- Keeps the free end of a motor on a satellite's spin axis, and carries two switches.
- Datum: spin axis; z = 0 at the motor's mounting face.
- Motor: 78 mm tube, straight from z = 26 to 70. It must slide in from above and be free to lengthen.
- Its mount passes first, with four arms 9 mm wide on the diagonals, reaching 47.5 mm from the axis.
- Four corner rails: inner faces at x, y = ±47. M2 screws at z = 49.25 and 54.75 enter at (47, -44.75), (-44.75, -47) and the same turned by 180°, and reach 5.25 mm in.
- Switches sit at z = 57. Their M2 screws are at (39.9, -40.9) and (39.9, -33.9), and the same turned by 180°, 3.6 mm deep.
- Side load: up to 130 N in launch.
- Two a year.

A ring that gripped the tube would fight its growth, so this one only limits sideways movement. The bore is 78.3 mm, which leaves 0.15 mm all round.

It is milled from 6061-T6 plate, 10 mm thick. That height takes two M2 threads one above the other, 5.5 mm apart, in each corner. Eight screws hold it to the rails.

The ring is 85 mm outside, with a 3.35 mm wall. At each diagonal an arm runs out to a corner block that fits the rail's angle. A notch 10 mm wide runs along the arm to 48 mm from the axis, so the mount's arms pass with 0.5 mm on each side. About 3.8 mm of arm stays beside each notch and keeps the ring closed. Radii of 3.3 mm join arms and ring.

Two opposite corner blocks have threads in their top face for the switches, so switch height follows from one milled surface.

The model, in CadQuery:

```python
"""Steady ring. Holds the motor's tube on the long axis and lets it grow in length; carries the foot switches. The arms of the motor's mount pass through its notches.
z = 0 is the ring's underside, 47 above the motor's mounting face. RING_Z counts from the satellite's lower end, 255 below that face."""

import cadquery as cq

PITCH = {2: 0.4, 2.5: 0.45, 3: 0.5, 4: 0.7, 6: 1.0}
SIDE = 100
RAIL_WALL = 3
HALF = SIDE / 2
INSIDE = HALF - RAIL_WALL  # the rails' inner faces, where the ring seats
RAIL_SCREW_LINE = 44.75
RECESS = 0.25  # of the screw heads below the rails' outer faces; the tips reach so much further in
PINWHEEL = [("side", 1), ("front", -1)]
RING_Z, RING_SCREW_PITCH = 307, 5.5
RING_SCREWS = [(*p, RING_Z + a * RING_SCREW_PITCH / 2, 2) for p in PINWHEEL for a in (-1, 1)]
PLUNGER_AT = 44.9
SWITCH_SCREWS = [(-5, 4), (-5, 11)]
SEAT_PCD = 86
SEAT_ARM = 9
MOTOR_D = 78
RING_T, RING_D, RING_PAD, RING_ARM, RING_R, RING_PLAY = 10, 85, 31, 12.5, 3.3, 0.3
RING_BOTTOM = RING_Z - RING_T / 2


def tapped(body, plane, points, d, engaged):
    """Blind threads for screws that go so far in: the tap runs on past the tip, and the drill past the tap."""
    for bore, depth in ((d, engaged + 1.6 * PITCH[d]), (d - PITCH[d], engaged + 3.2 * PITCH[d])):
        body = body.cut(cq.Workplane(plane).pushPoints(points).circle(bore / 2).extrude(-depth))
    return body


def rail_screw_planes(face, hand, z, out):
    """Where this screw passes the plane that lies so far out from the long axis, on two opposite rails."""
    line = RAIL_SCREW_LINE
    if face == "front":
        x, y, normal = hand * line, -out, (0, -1)
    else:
        x, y, normal = hand * out, -line, (hand, 0)
    return [cq.Plane(origin=(s * x, s * y, z), normal=(s * normal[0], s * normal[1], 0)) for s in (1, -1)]


def rail_screw_threads(body, screws, bottom, engaged=5):
    """The threads for these screws in the ring, whose underside is at that height."""
    for face, hand, z, d in screws:
        for plane in rail_screw_planes(face, hand, z - bottom, INSIDE):
            body = tapped(body, plane, [(0, 0)], d, engaged + RECESS)
    return body


half = [(18 + RING_ARM, 18), (RING_PAD + RING_ARM, RING_PAD), (INSIDE, RING_PAD)]
corners = [*half, (INSIDE, INSIDE), *[(y, x) for x, y in half[::-1]]]
arm = cq.Workplane("XY").polyline(corners).close().extrude(RING_T)

part = cq.Workplane("XY").circle(RING_D / 2).extrude(RING_T)
for turn in (0, 90, 180, 270):
    part = part.union(arm.rotate((0, 0, 0), (0, 0, 1), turn))


def reach(edge):
    """The smaller and the larger distance of an upright edge from the middle planes."""
    center = edge.Center()
    return sorted((abs(center.x), abs(center.y)))


# the arms' roots and necks, then the corners of the pads
part = part.edges("|Z").filter(lambda e: reach(e)[0] > 1 and reach(e)[1] < INSIDE - 1).fillet(RING_R)
part = part.edges("|Z").filter(lambda e: reach(e)[1] > INSIDE - 0.1).fillet(1)

part = part.cut(cq.Workplane("XY").circle((MOTOR_D + RING_PLAY) / 2).extrude(RING_T))
for turn in (45, -45):
    part = part.cut(cq.Workplane("XY").slot2D(SEAT_PCD + SEAT_ARM + 1, SEAT_ARM + 1, turn).extrude(RING_T))

switch_places = [(a * (PLUNGER_AT + x), a * (y - PLUNGER_AT)) for a in (-1, 1) for x, y in SWITCH_SCREWS]
part = tapped(part, cq.Plane(origin=(0, 0, RING_T)), switch_places, 2, 3.6)
part = rail_screw_threads(part, RING_SCREWS, RING_BOTTOM)

result = part
```
